The service flank of a lifting carriage; it braces the foot too. Datum: arm's centre line (x, rearward), lower edge (z).
- Cross plates inside: 6 mm pins at x = −98 and 95, z = 64 and 228. M6 joints at x = −98, z = 90, 190, 272, and x = 95, z = 40, 112, 256.
- Foot to x = 374: M6 at x = −70, 60, 130, 200, 363. Top frame at z = 281: M5 at x = −30, 40.
- M12 switches at (0, 144), (0, 104), (30, 64), adjustable 5 mm up and down; bracket screws M4, 19 mm either side.
- Cable channel: M6 at x = ±56, z = 197, 241.
- Connector plate: M5 at (195, 25), (195, 150), (363, 35); socket backs at (261, 40), (330, 40).
- M16 locking screw at (−30, 45), parked at (−72, 145). It holds 1.1 kN, 40 mm inside.
- Grease pipes, 6 mm: x = −86.5, z = 79.5, 99.5, 200.5. M6 adjuster: (107, 207).
- 200 yearly.

Almost everything a fitter touches hangs on this plate, so most holes go straight through and are drilled from one side. The material is S235, 20 mm thick around the arm. That gives the M16 locking screw 20 mm of thread, 1.25 times its diameter, to hold 1.1 kN on a 40 mm lever. Behind the box a 12 mm gusset is enough, and it is milled down from the same plate.

The switches pass slots 16 mm wide and 26 mm long. A 12 mm switch can move 5 mm up or down there and keep 2 mm clear all round. The gusset's five-sided window lets the sockets' backs through.

The M6 joints pass plain 6.6 mm holes into the cross plates' edges. Lands 1 mm deep seat those edges. Lower pins stand in holes and upper ones in upright slots, so their spacing may scatter. The outline is laser-cut; gusset, lands and edges are milled, and the wall is painted.

The part in build123d (millimetres):

```python
"""Far wall, drawn lying flat: x is the brief's x and y its z. Here z = 0 is the inner face, and the outer one lies at z = -20."""

import math
from functools import cache
from build123d import *

PITCH = {4: 0.7, 5: 0.8, 6: 1, 8: 1.25, 16: 2}
CLEAR = {4: 4.5, 5: 5.5, 6: 6.6, 8: 9, 10: 11}
DRILL_POINT = 118
RAM = 110
LOCK = 16
LOCK_AT, LOCK_PARKED = (-30, 45), (-72, 145)  # the locking screw's two threads in this wall: in use, and parked
RAIL_BED = 10
BLOCK_L = 69
BLOCK_PORT = 21.5
BLOCK_LOW = 39
BLOCK_PITCH = 101
FRONT_BLOCKS = [BLOCK_LOW + k * BLOCK_PITCH for k in range(3)]
FOOT_Z = 1548
FOOT_T = 14
FRONT = -105
BACK = 101
TAIL = 374
WALL_H = 281
REAR_T = 12
SIDE_T = 20
GUSSET_T = 12
LAND, LAND_W = 1, 20  # milled wherever a plate stands on another
DECK = FOOT_Z + FOOT_T - LAND
FRONT_LINE = FRONT + 7
REAR_LINE = BACK - REAR_T / 2
FRONT_SCREW_ZS = (90, 190, 272)
REAR_SCREW_ZS = (40, 112, 256)
WALL_DOWEL = 6
WALL_DOWEL_OUT = 6
WALL_DOWEL_ZS = (64, 228)
DOWEL_FLOAT, DOWEL_PLAY = 1, 0.02  # of two dowels, one stands in a reamed hole and one in a slot along their line, free by so much each way
SIDE_SCREW_XS = (-70, 60, 130, 200, 363)
FOOT_THREAD = 15
FRAME_SCREW_XS = (-30, 40)
FRAME_THREAD = 11
SLOPE_FROM, TOE = 109, 66
WINDOW = [(216, 17), (352, 17), (352, 57), (279, 117), (216, 117)]
CORNER_R = 5
RAISED_Z = 10  # above it the side walls keep their full thickness as far as the box reaches
AXIS_H = 207
PLATE_T = 12
CHANNEL_Z = 1745
EAR_H = 70
EAR_SCREWS = (112, 44)
SWITCHES = [(0, 144), (0, 104), (30, 64)]  # home, lower limit, upper limit
SWITCH_D = 12
SWITCH_SHIFT = 5
HOLDER_SCREWS = 38
PANEL_HOLES = [(195, 25), (195, 150), (363, 35)]
ELBOW_H = 6
GREASE_LINE = RAM / 2 + RAIL_BED + BLOCK_PORT
GREASE_ZS = [z + (1 if z == BLOCK_LOW else -1) * (BLOCK_L / 2 + ELBOW_H) for z in FRONT_BLOCKS]  # the lowest block has its port upward


def outline(points, radius=0, plane=Plane.XY):
    """A polygon, with its corners rounded if a radius is given."""
    with BuildSketch(plane) as sketch:
        Polygon(*points, align=None)
        if radius:
            fillet(sketch.vertices(), radius)
    return sketch.sketch


def corners(width, height, x=0, y=0):
    """The four points of a rectangular hole pattern."""
    return [(x + i * width / 2, y + j * height / 2) for i, j in ((-1, -1), (1, -1), (1, 1), (-1, 1))]


def point_length(d):
    return d / 2 / math.tan(math.radians(DRILL_POINT / 2))


@cache
def blind_hole(d, depth, core, drilled):
    """The room of a reamed or tapped blind hole, over its deeper drilled one."""
    with BuildPart() as room:
        revolve(outline([(0, 0), (0, -drilled - point_length(core)), (core / 2, -drilled), (core / 2, -depth), (d / 2, -depth), (d / 2, 0)], plane=Plane.XZ), Axis.Z)
    return room.part


def tapped(size, depth):
    return blind_hole(size, depth, size - PITCH[size], depth + 3 * PITCH[size])


def reamed(d, depth, beyond=1):
    return blind_hole(d, depth, round(d) - 0.2, depth + beyond)


DOWEL_ROOM = WALL_DOWEL_OUT + 1
DOWEL_BEYOND = 0.5


def dowel_slots(places, turn=0, z=0):
    with BuildSketch(Plane.XY.offset(z)) as slots:
        with Locations(*places):
            SlotCenterToCenter(2 * DOWEL_FLOAT, WALL_DOWEL + DOWEL_PLAY, rotation=turn)
    return slots.sketch


def lower_edge(xs, middle):
    return [Location((x, 0, middle), (90, 0, 0)) for x in xs]


def upper_edge(xs, middle):
    return [Location((x, WALL_H, middle), (-90, 0, 0)) for x in xs]


FAR_PIPES = [(-GREASE_LINE, z) for z in GREASE_ZS]
SIDE_RIM = [(FRONT, 0), (TAIL, 0), (TAIL, TOE), (SLOPE_FROM, WALL_H), (FRONT, WALL_H)]
RAISED_RIM = [(FRONT, RAISED_Z), (BACK, RAISED_Z), (BACK, WALL_H), (FRONT, WALL_H)]
WALL_SCREWS = [(x, z) for x, zs in ((FRONT_LINE, FRONT_SCREW_ZS), (REAR_LINE, REAR_SCREW_ZS)) for z in zs]
WALL_DOWEL_HOLES, WALL_DOWEL_SLOTS = [[(x, z) for x in (FRONT_LINE, REAR_LINE)] for z in WALL_DOWEL_ZS]


def on_lands(points, out):
    """Places on a side wall's lands, looking into the box."""
    return [Location((x, y, out * LAND), (90 + 90 * out, 0, 0)) for x, y in points]


def side_wall(out):
    """What both side walls share: gusset, window and lands. z = 0 is the inner face, and out the sign of z toward the outer one."""
    with BuildPart() as wall:
        extrude(outline(SIDE_RIM), out * GUSSET_T)
        extrude(outline(RAISED_RIM), out * SIDE_T)
        extrude(outline(WINDOW, CORNER_R), out * GUSSET_T, mode=Mode.SUBTRACT)
        with Locations((FRONT_LINE, WALL_H / 2), (REAR_LINE, WALL_H / 2)):
            Box(LAND_W, WALL_H, 2 * LAND, mode=Mode.SUBTRACT)
        with Locations(*on_lands(WALL_DOWEL_HOLES, out)):
            add(reamed(WALL_DOWEL, DOWEL_ROOM, DOWEL_BEYOND), mode=Mode.SUBTRACT)
        extrude(dowel_slots(WALL_DOWEL_SLOTS, 90, out * LAND), out * DOWEL_ROOM, mode=Mode.SUBTRACT)
        with Locations(*lower_edge(SIDE_SCREW_XS, out * GUSSET_T / 2)):
            add(tapped(6, FOOT_THREAD), mode=Mode.SUBTRACT)
    return wall.part


HOLDER_HOLES = [(x + s * HOLDER_SCREWS / 2, y) for x, y in SWITCHES for s in (-1, 1)]
EAR_HOLES = corners(*EAR_SCREWS, 0, CHANNEL_Z - DECK + EAR_H / 2)
JACK_AT = (BACK + PLATE_T / 2, AXIS_H)
FAR_TAPS = ((4, HOLDER_HOLES), (5, PANEL_HOLES), (6, EAR_HOLES), (LOCK, (LOCK_AT, LOCK_PARKED)))


def switch_slots():
    with BuildSketch() as slots:
        with Locations(*SWITCHES):
            SlotCenterToCenter(2 * SWITCH_SHIFT, SWITCH_D + 4, rotation=90)
    return slots.sketch


with BuildPart() as wall:
    add(side_wall(-1))
    extrude(switch_slots(), -SIDE_T, mode=Mode.SUBTRACT)
    for d, places in (*FAR_TAPS, (CLEAR[6], (*WALL_SCREWS, *FAR_PIPES, JACK_AT))):
        with Locations(*places):
            Hole(d / 2)
    with Locations(*upper_edge(FRAME_SCREW_XS, -SIDE_T / 2)):
        add(tapped(5, FRAME_THREAD), mode=Mode.SUBTRACT)

result = wall.part
```
